This is the robot's forearm, from roll drive to wrist. Datum: centre of the wrist's bend axis; x forward, y left.

- Roll reducer: output face at x = −199, spigot 62 mm, eight M3 on a 50 mm circle, peak 44 N m. Its 80 mm body may be covered back to x = −216. Wires enter along its axis.
- Wrist: 60 mm wide, swings ±120°, rear corners at radius 43; needs end stops.
- Bend reducer, left: 70 mm body seated at y = 38, eight M3 on a 62 mm circle.
- Bearing housing, right: seated at y = −38, 48 mm pilot, 64 mm flange, four M3 on a 57 mm circle.
- Bend motor: 40 mm square, 102 mm long, across the arm at x = −123. Its plate lies at y = 35 on M4 threads, ±31 by ±14 mm.
- On top: two air ports and a socket, all M8 × 1.

Removable side covers, IP65, 3 kg payload, 1,000 a year.

The wrist needs bearings on both sides and the motor needs a closed bay behind it, so the part is a hollow box that ends in a fork. Sand casting in A356 forms the bay and the fork's gap with cores; walls are about 6 mm.

The fork is 64 mm wide inside, 2 mm clear of the wrist on each side. Both bearing seats are bored from outside and leave 6 mm of cheek.

The motor is longer than the 94 mm casting is wide, so it passes through a window in the right side. The left side is open for its plate and belt.

The roll reducer's screws sit deep at the rear. A 56 mm hole in the wall behind the fork lets a driver reach them. A rubber plug then closes the hole, as the bay must keep IP65. The stop pins go in after that, since they hide four of the eight screws. Eight M3 at 2.25 kN with friction of 0.15 hold 8 × 2,250 × 0.15 × 0.025 = 68 N m, against 44.

Two holes across the fork, reamed to 7.98 mm, take pressed 8 mm stop pins. Thick pads under the roof give the ports their threads.

The part in build123d (millimetres):

```python
"""Forearm."""

from collections import namedtuple
from functools import cache
from math import acos, atan2, cos, degrees, hypot, pi, radians, sin, sqrt, tan
from build123d import *

def polar(r, angle):
    return r * cos(radians(angle)), r * sin(radians(angle))


SHOULDER_HEIGHT, SHOULDER_OFFSET = 340, 80
UPPER_ARM = 265
ELBOW_OFFSET = 95
FOREARM = 295
AT_J1 = Vector(0, 0, 0)
AT_J2 = Vector(SHOULDER_OFFSET, 0, SHOULDER_HEIGHT)  # origin of shoulder and upper arm
AT_J3 = AT_J2 + (0, 0, UPPER_ARM)  # origin of the elbow housing
AT_J5 = AT_J3 + (FOREARM, 0, ELBOW_OFFSET)  # origin of forearm and wrist
X, Y, Z = Vector(1, 0, 0), Vector(0, 1, 0), Vector(0, 0, 1)
J1_FACE, J2_FACE, J3_FACE, J4_FACE, J5_FACE, J6_FACE = 224, 76, 66, 96, 28, 73  # reducers' output faces, along each axis
DRAFT = tan(radians(1.3))
GAP = 1  # between links, and under covers
CORD, CORD_SEAT = 1.5, 1.15  # O-rings, and the depth they lie in
SPOT = 2  # what a spot face takes off a cast boss
SHOULDER_TAIL, ELBOW_TAIL = 184, 155  # the way from J2 and J3 to their motors, from +x toward +z
FORE_ROOT, FORE_HALF, FORE_HIGH, FORE_NOSE, FORE_WALL = -216, 47, 52, 46, 6
FORK_BACK, FORK_HALF = -69, 32
Reducer = namedtuple("Reducer", "size d top seat length circle bolts m out out_circle out_bolts out_m cover shaft bore rim wall grams")
SIZE_25 = Reducer(25, 110, 8, 30, 44, 102, 12, 4, 86, 77, 12, 4, 90, 38, 29, 4, 9, 2100)
SIZE_20 = Reducer(20, 90, 7, 26, 40, 84, 12, 3, 72, 62, 12, 3, 75, 30, 21, 4, 9, 1380)
SIZE_17 = Reducer(17, 80, 7, 26, 42, 74, 8, 3, 62, 50, 8, 3, 62, 25, 19, 18, 10, 1000)
FLAT_14 = Reducer(14, 70, 10, 18, 20, 62, 8, 3, 44, 23, 6, 3, 50, 8, 0, 0, 3.5, 400)  # at ratio 80 it bears 7.7 N m on average and 19 at peak
SMALL_14 = Reducer(14, 58, 9, 28, 31, 51, 4, 3, 43, 30, 3, 4, 30, 16, 8, 0, 7, 350)
REDUCERS = {1: SIZE_25, 2: SIZE_25, 3: SIZE_20, 4: SIZE_17, 5: FLAT_14, 6: SMALL_14}
PILOT = 3
PLAY = 0.02
DOWEL = (4, 10)
CABLE_WAY = 6.5
Stage = namedtuple("Stage", "pitch small large belt width hub gap m plate")
STAGES = {1: Stage(5, 24, 30, 230, 9, 8, 30, 5, 8), 3: Stage(5, 20, 25, 205, 9, 8, 48, 5, 8),
          4: Stage(3, 24, 36, 159, 6, 7, 25, 4, 6), 5: Stage(3, 24, 24, 318, 6, 7, 0, 4, 4)}
STAGES[2] = STAGES[1]
MOTOR_SEATS = {1: [(u, v) for u in (-40, 40) for v in (-38, 38)],
               2: [(*polar(49, way * angle), way * wall) for angle, wall in ((66, 85), (140, 140)) for way in (-1, 1)],
               3: [(83, 12, 35), (22, 47, 72), (-40, 34, 140), (-40, -34, -150)],
               4: [(u, way * 27, way * 90) for u in (-11, 24) for way in (-1, 1)],
               5: [(u, v) for u in (-31, 31) for v in (-14, 14)]}
EARTH_FACE = 12
J5_STOPS = [(-53, -11.5), (-53, 11.5)]
J5_PIN = (8, 80)
J5_PIN_HOLE = 7.98
ZERO_PIN = 4
ZEROS = {1: (-50, -63), 2: (0, 64.5), 3: (0, -57), 4: (-32.5, -36), 5: (32, 16)}
FORE_SCREWS = [(x, s * z, s * angle) for x, z, angle in ((-172, 39.2, 90), (-52, 36.1, 90), (28.2, 28.2, 45)) for s in (-1, 1)]
FORE_WINDOW, FORE_WEB, FORE_FLOOR = (-190, -78, -35, 35, 8), 29, 35
CHEEK_FLOOR, CHEEK_POCKET = 38, 28
FORE_PORTS, HAND_SOCKET, PORT_FACE, PORT_THREAD = [(-153, -24), (-153, -6)], (-92, 0), (49, 47), 8
FORE_CLIP, FORE_CLIP_FACE = (-156, 36), 48  # on top: place and height of a clip for the tool's cable and hoses
ROOT_TIE, ROOT_TIE_FACE = (-179, -9.5), 30.2  # a post for the harness clip
FORE_TIE, FORE_EARTH, WINDOW_TIE, FORE_LUG = (-80, -20, 0), (-80, 20, 0), (-130, 33, 90), 11  # lugs inside the right cover: place, and the way to the wall
BEARING_HOUSING = (64, 5.9, 48, 57)  # flange, thick, pilot, screw circle
O_RINGS = {"cheek": 49, "trunnion": 31, "turntable": 97}


def ring(circle, count, start=0):
    return [polar(circle / 2, start + 360 * k / count) for k in range(count)]


def heading(angle):
    """A direction in the arm's plane."""
    return Vector(cos(radians(angle)), 0, sin(radians(angle)))


def side(y):
    """The arm's plane at y, seen from the right: u is x, v is z."""
    return Plane.XZ.offset(-y)


def left(y):
    """The same seen from the left: u is x, v is -z."""
    return Plane((0, y, 0), X, Y)


def under(plane):
    return Plane(plane.origin, plane.x_dir, -plane.z_dir)


def arcs(circles, inset=0):
    """An outline runs anticlockwise round circles (u, v, r) like a belt, hollow where r is negative. Gives start, middle, end and radius of each arc."""
    circles = [(u, v, r - inset) for u, v, r in circles]
    normals = [atan2(b[1] - a[1], b[0] - a[0]) - acos((a[2] - b[2]) / hypot(b[0] - a[0], b[1] - a[1])) for a, b in zip(circles, circles[1:] + circles[:1])]
    found = []
    for k, (u, v, r) in enumerate(circles):
        start = normals[k - 1]
        sweep = (normals[k] - start) % (2 * pi) - (2 * pi if r < 0 else 0)
        found.append((*[(u + r * cos(start + sweep * t), v + r * sin(start + sweep * t)) for t in (0, 0.5, 1)], r))
    return found


def outline(circles, inset=0):
    bends = arcs(circles, inset)
    with BuildSketch() as sketch:
        with BuildLine():
            for k, (start, middle, end, _) in enumerate(bends):
                Line(bends[k - 1][2], start)
                ThreePointArc(start, middle, end)
        make_face()
    face = sketch.face()
    return face if face.normal_at().Z > 0 else -face


def rounded(corners):
    """The circles of a polygon (u, v, corner radius), anticlockwise."""
    circles = []
    for k, (u, v, r) in enumerate(corners):
        back, on = ((Vector(*corners[(k + step) % len(corners)][:2]) - (u, v)).normalized() for step in (-1, 1))
        turn = on.cross(back).Z
        centre = Vector(u, v) + (back + on) * (r / abs(turn))
        circles.append((centre.X, centre.Y, r if turn > 0 else -r))
    return circles


def oblong(u0, u1, v0, v1, r):
    return [(u0 + r, v0 + r, r), (u1 - r, v0 + r, r), (u1 - r, v1 - r, r), (u0 + r, v1 - r, r)]


def drafted(circles, y0, y1, inset=0, parting=0):
    """Sections of a cast body from y0 to y1 that narrows away from the parting."""
    stations = (y0, parting, y1) if y0 < parting < y1 else (y0, y1)
    return [side(y) * outline(circles, inset + abs(y - parting) * DRAFT) for y in stations]


def lying_in(shape, plane):
    return [e for e in shape.edges() if all(abs(plane.to_local_coords(e @ t).Z) < 1e-3 for t in (0, 0.5, 1))]


def section(points):
    """Half the section (r, z) of a turned piece, anticlockwise; two points with the same third number are the ends of a rounding of that radius."""
    with BuildSketch(Plane.XZ) as sketch:
        with BuildLine():
            for a, b in zip(points, points[1:] + points[:1]):
                if rounding(a, b):
                    RadiusArc(a[:2], b[:2], -rounding(a, b))
                elif a[:2] != b[:2]:
                    Line(a[:2], b[:2])
        make_face()
    return sketch.sketch


def rounding(a, b):
    return a[2] if a[2:] and a[2:] == b[2:] else 0


def disc(d, at=(0, 0)):
    with BuildSketch() as sketch:
        with Locations(at):
            Circle(d / 2)
    return sketch.face()


def axis_plane(k, origin=AT_J1):
    """Joint k at its reducer's output face: z toward the driven link, x toward the motor."""
    at, x, z = {1: (Z * J1_FACE, X, Z),
                2: (AT_J2 + Y * J2_FACE, heading(SHOULDER_TAIL), Y),
                3: (AT_J3 + Y * J3_FACE, heading(ELBOW_TAIL), Y),
                4: (AT_J3 + (J4_FACE, 0, ELBOW_OFFSET), -Z, X),
                5: (AT_J5 + Y * J5_FACE, -X, -Y),
                6: (AT_J5 + X * J6_FACE, Z, X)}[k]
    return Plane(at - origin, x, z)


FORE_SIDE = [(FORE_ROOT - 10, 9 - FORE_HIGH, 10), (13, -13, FORE_NOSE - 13), (13, 13, FORE_NOSE - 13), (FORE_ROOT - 10, FORE_HIGH - 9, 10)]


@cache
def forearm_skin():
    """Without the fork's gap, which a core forms."""
    with BuildPart() as skin:
        loft(drafted(FORE_SIDE, -FORE_HALF, FORE_HALF), ruled=True)
        fillet(lying_in(skin, side(FORE_HALF)) + lying_in(skin, side(-FORE_HALF)), 5)
        split(bisect_by=Plane.YZ.offset(FORE_ROOT))
        loft([Plane.YZ.offset(FORE_ROOT + x) * disc(d) for x, d in ((-1, 126), (20, 142), (300, 142))], ruled=True, mode=Mode.INTERSECT)
    return skin.part


Seat = namedtuple("Seat", "name plane d depth fit lead spots", defaults=(False, 0, [(0, 0)]))
Holes = namedtuple("Holes", "name plane spots d depth kind fine", defaults=("drill", 0))  # drill, tap, ream, flat; a fine thread's pitch
Pocket = namedtuple("Pocket", "name plane circles depth")
Slot = namedtuple("Slot", Pocket._fields)
PITCH, FINE = {3: 0.5, 4: 0.7, 5: 0.8, 6: 1, 8: 1.25}, 1


def drilled(holes):
    """The drill's diameter, and how deep it runs at that diameter."""
    if holes.kind == "tap":
        pitch = holes.fine or PITCH[holes.d]
        return round(holes.d - pitch + 0.01, 1), holes.depth + 2 * pitch
    return (round(holes.d - (0.2 if holes.d < 13 else 0.5), 1), holes.depth + 1) if holes.kind == "ream" else (holes.d, holes.depth)


def thread_for(m, engaged):
    return round(engaged + 1.5 * PITCH[m] + 0.2, 1)


def cutter(feature):
    """What one feature takes away, about its own origin."""
    with BuildPart() as tool:
        if isinstance(feature, Seat):
            r, lead = feature.d / 2, feature.lead
            mouth = [(r, -lead), (r + lead, 0)] if lead else [(r, 0)]
            revolve(section([(0, -feature.depth), (r, -feature.depth), *mouth, (0, 0)]), Axis.Z)
        elif isinstance(feature, Holes):
            r, (core, deep) = feature.d / 2, drilled(feature)
            point = 0 if feature.kind == "flat" else core / 2 * tan(radians(20))
            step = [(core / 2, -feature.depth), (r, -feature.depth)] if core < feature.d else []
            revolve(section([(0, -deep - point), (core / 2, -deep), *step, (r, 0), (0, 0)]), Axis.Z)
        elif isinstance(feature, (Pocket, Slot)):
            extrude(outline(feature.circles), -feature.depth)
        else:
            with BuildSketch():
                SlotArc(Edge.make_circle(feature.radius, start_angle=feature.start, end_angle=feature.end), feature.width)
            extrude(amount=feature.depth, dir=-Z)
    return tool.part


def machined(features):
    return [(feature.plane.location * Pos(*spot)) * tool for feature in features for tool in [cutter(feature)] for spot in getattr(feature, "spots", [(0, 0)])]


def ring_spots(r):
    return ring(r.circle, r.bolts, 0 if r is SMALL_14 else 180 / r.bolts)


def output_spots(r):
    return ring(r.out_circle, 4)[1:] if r is SMALL_14 else ring(r.out_circle, r.out_bolts, 180 / r.out_bolts)


def pin_slot(name, plane, spot, d, depth):
    """For a pin that clocks a piece on its pilot: long toward the pilot's axis."""
    r, angle = hypot(*spot), degrees(atan2(spot[1], spot[0]))
    return Slot(name, plane, [(*polar(r + way * 0.5, angle), d / 2 + PLAY) for way in (-1, 1)], depth)


def output_seat(k, origin):
    r, plane = REDUCERS[k], under(axis_plane(k, origin))
    return [Seat(f"J{k} output pilot", plane.offset(PILOT), r.out, PILOT, True, 0.5),
            Seat(f"J{k} cable way", plane, r.bore + CABLE_WAY, r.wall + 3, lead=0.5),
            Holes(f"J{k} output screws", plane, output_spots(r), CLEAR[r.out_m], r.wall + 3),
            pin_slot(f"J{k} dowel", plane, (r.out_circle / 2, 0), DOWEL[0], DOWEL[1] / 2 + 0.5)]


CLEAR = {3: 3.4, 4: 4.5, 5: 5.5, 6: 6.6, 8: 9}


def zero_spots(k, behind):
    """Behind: for a plane that is seen from the other side."""
    return mirrored([ZEROS[k]]) if behind else [ZEROS[k]]


def zero_hole(k, plane, depth, behind=False):
    return Holes(f"J{k} zero", plane, zero_spots(k, behind), ZERO_PIN, depth + 1, "ream")


def cord_seat(name, plane):
    return Seat("O-ring seat", plane, O_RINGS[name] + 2 * CORD, CORD_SEAT)


def mirrored(spots):
    return [(u, -v) for u, v in spots]


def moved(spots, at):
    return [(u + at[0], v + at[1]) for u, v in spots]


def spots_of(screws):
    return [screw[:2] for screw in screws]


def centre_distance(stage):
    """Of the two pulleys, for a belt of stock length."""
    straight = stage.belt - stage.pitch * (stage.small + stage.large) / 2
    return (straight + sqrt(straight ** 2 - 2 * (stage.pitch * (stage.large - stage.small) / pi) ** 2)) / 4


J5_MOTOR = -centre_distance(STAGES[5])
ROOT_PLANE = under(Plane.YZ.offset(FORE_ROOT))
FORE_REAR = FORE_WINDOW[0] - 0.5
FOREARM_CUTS = [
    Seat("skirt", ROOT_PLANE, SIZE_17.d + 3, SIZE_17.rim - GAP - PILOT), *output_seat(4, AT_J5),
    zero_hole(4, ROOT_PLANE, FORE_REAR - FORE_ROOT + 1, True), zero_hole(5, side(-FORE_HALF), FORE_HALF - FORK_HALF),
    Seat("J5 reducer seat", left(FORE_HALF), FLAT_14.d, FORE_HALF - CHEEK_FLOOR, True, 0.5),
    Seat("J5 output way", left(CHEEK_FLOOR), FLAT_14.out + 2, CHEEK_FLOOR - FORK_HALF + 1), cord_seat("cheek", left(CHEEK_FLOOR)),
    Holes("J5 reducer screws", left(CHEEK_FLOOR), ring_spots(FLAT_14), 3, 7.5, "tap"),
    Pocket("J5 motor plate seat", left(FORE_FLOOR + SPOT), oblong(J5_MOTOR - 44, J5_MOTOR + 44, -27, 27, 9), SPOT),
    Holes("J5 motor plate screws", left(FORE_FLOOR), moved(MOTOR_SEATS[5], (J5_MOTOR, 0)), 4, 9, "tap"),
    Seat("bearing housing face", side(-FORE_HALF), BEARING_HOUSING[0] + 0.6, FORE_HALF - CHEEK_FLOOR),
    Seat("bearing housing pilot", side(-CHEEK_FLOOR), BEARING_HOUSING[2], CHEEK_FLOOR - FORK_HALF + 1, True), cord_seat("cheek", side(-CHEEK_FLOOR)),
    Holes("bearing housing screws", side(-CHEEK_FLOOR), ring(BEARING_HOUSING[3], 4, 45), 3, 7.5, "tap"),
    Holes("J5 stop pins", side(-J5_PIN[1] / 2), J5_STOPS, J5_PIN_HOLE, J5_PIN[1] + 1, "ream"),
    Seat("tie post and earth faces", side(-CHEEK_FLOOR - SPOT), EARTH_FACE + 1, SPOT, spots=spots_of([FORE_TIE, FORE_EARTH])),
    Holes("root post face", side(FORE_WEB - 0.5), [ROOT_TIE], 11, ROOT_TIE_FACE - FORE_WEB + 0.5, "flat"),
    Holes("root post", left(FORE_FLOOR + SPOT), mirrored([ROOT_TIE]), 4, 9.5, "tap"),
    Holes("tie post", side(-CHEEK_FLOOR), [FORE_TIE[:2]], 3, FORE_LUG, "tap"), Holes("earth screw", side(-CHEEK_FLOOR), [FORE_EARTH[:2]], 4, FORE_LUG, "tap"),
    Holes("encoder lead's clip", side(-FORE_HALF), [WINDOW_TIE[:2]], 3, thread_for(3, 6), "tap"),
    *[Holes("cover screws", plane, spots_of(FORE_SCREWS), 3, thread_for(3, 5.5), "tap") for plane in (left(FORE_HALF), side(-FORE_HALF))],
    Seat("lead clip's face", Plane.XY.offset(FORE_CLIP_FACE + 3), 28, 3, spots=[FORE_CLIP]), Holes("lead clip", Plane.XY.offset(FORE_CLIP_FACE), [FORE_CLIP], 4, thread_for(4, 8), "tap"),
    *[feature for spots, z in zip((FORE_PORTS, [HAND_SOCKET]), PORT_FACE)
      for feature in (Seat("port face", Plane.XY.offset(z + 3), 14, 3, spots=spots), Holes("ports", Plane.XY.offset(z), spots, 8, PORT_THREAD + 3, "tap", FINE))]]


def lug(u, v, angle, r):
    """A boss at u, v that runs outward into the wall."""
    du, dv = polar(30, angle)
    return [(u, v, r), (u + du, v + dv, r)]


FORE_SCREW_FACE = J4_FACE - FOREARM + SIZE_17.wall
FORE_SCREW_PAD = oblong(-28.5, 27.5, -27.5, 27.5, 10)
FORK = oblong(FORK_BACK, FORE_NOSE + 20, -FORK_HALF, FORK_HALF, 3)
FORK_PLUG = 56
CHEEK = [(FORE_WINDOW[1] - 10, 0, CHEEK_POCKET), (0, 0, CHEEK_POCKET)]


@cache
def forearm_room():
    rear, front = FORE_REAR, FORK_BACK - FORE_WALL
    with BuildPart() as room:
        extrude(side(FORE_WEB) * outline(rounded([(rear, -45, 5), (front, -41.5, 5), (front, 41.5, 5), (rear, 45, 5)])), FORE_WEB + FORE_HALF - 10)
        extrude(side(-FORE_HALF + 11) * outline(oblong(*FORE_WINDOW)), 12)
        for y, spot in ((CHEEK_FLOOR + SPOT, FORE_TIE), (CHEEK_FLOOR + SPOT, FORE_EARTH), (FORE_HALF + 1, WINDOW_TIE)):
            extrude(side(-y) * outline(lug(*spot, EARTH_FACE / 2)), -FORE_LUG, mode=Mode.SUBTRACT)
        extrude(left(FORE_FLOOR + 2) * outline(oblong(*FORE_WINDOW)), 11)
        extrude(left(FORE_WEB - 1) * outline(oblong(J5_MOTOR - 24, J5_MOTOR + 24, -22.5, 22.5, 4)), 12)
        for plane in (left(CHEEK_FLOOR + 2), side(-CHEEK_FLOOR - 2)):
            extrude(plane * outline(CHEEK), FORE_HALF - CHEEK_FLOOR - 1)
        extrude(outline(FORK), FORE_HIGH + 1, both=True)
        extrude(Plane.YZ.offset(FORK_BACK + 1) * disc(FORK_PLUG), -FORE_WALL - 2)
        extrude(Plane.YZ.offset(FORE_SCREW_FACE) * outline(FORE_SCREW_PAD), -3, mode=Mode.SUBTRACT)
        for spots, z in zip((FORE_PORTS, [HAND_SOCKET]), PORT_FACE):
            for spot in spots:
                extrude(Plane.XY.offset(z - PORT_THREAD) * disc(16, spot), PORT_THREAD, mode=Mode.SUBTRACT)
    return room.part


with BuildPart() as forearm:
    add(forearm_skin())
    add(forearm_room(), mode=Mode.SUBTRACT)
    add(machined(FOREARM_CUTS), mode=Mode.SUBTRACT)

result = forearm.part
```
